A teacher who tunes our table zither has to see which of 43 strings is which. Provide a scale that lies on the soundboard under the strings.

Take y = 0 at the middle string and x from the instrument's datum at the tail. Strings run along x, 6.35 mm apart, from y = −133.35 to +133.35, and their undersides are at least 11.6 mm above the board. The C strings are at y = −95.25, −19.05, 57.15 and 133.35; they are the landmarks for tuning.

Free space on the board runs from the sound hole's edge at x = 192.5 to a bridge at x = 236, and between y = −139 and +139. Strings swing and picks slip, so marks must survive rubbing. There is no load. The board is lacquered plywood. 2,000 a year.

Printed marks would wear under the pick, so the marks are cut into metal. Aluminium 5052-H32 sheet, 0.8 mm thick, lies flat and stays far below the strings. A laser engraves the marks and cuts the outline in one setting, with no tool to pay for.

The strip is 30 mm wide and 274 mm long. That leaves 3.5 mm of metal beyond the outermost marks and fits the free space on all sides.

Each string has a tick directly beneath it, 0.3 mm wide and 12 mm long. At the four Cs the tick is 24 mm long, so the eye finds the octaves first and counts from there. Ticks are 0.3 mm deep, which leaves 0.5 mm of metal under them.

The plain flat back sticks to the lacquer with transfer tape, without screws in the soundboard.

The model, in FreeCAD:

```python
"""Note scale. The origin is the middle of its underside, which lies on the board at the brief's x = 208, y = 0."""

import FreeCAD as App
import Part
from FreeCAD import Vector

NOTES = [41, *range(43, 85)]  # F2, then every semitone from G2 to C6
STRINGS = range(len(NOTES))
STRING_PITCH = 6.35
SCALE_W = 30
SCALE_L = 274
SCALE_T = 0.8
TICK_W, TICK_DEPTH, TICK_L, OCTAVE_TICK_L = 0.3, 0.3, 12, 24


def string_y(i):
    return (i - (len(NOTES) - 1) / 2) * STRING_PITCH


def scale_ticks():
    """A tick under each string, a long one at each C."""
    return [(string_y(i), TICK_L if NOTES[i] % 12 else OCTAVE_TICK_L) for i in STRINGS]


ticks = [
    Part.makeBox(
        length, TICK_W, TICK_DEPTH,
        Vector(-length / 2, y - TICK_W / 2, SCALE_T - TICK_DEPTH),
    )
    for y, length in scale_ticks()
]

scale = Part.makeBox(SCALE_W, SCALE_L, SCALE_T, Vector(-SCALE_W / 2, -SCALE_L / 2, 0))
result = scale.cut(ticks)
Part.show(result)
```
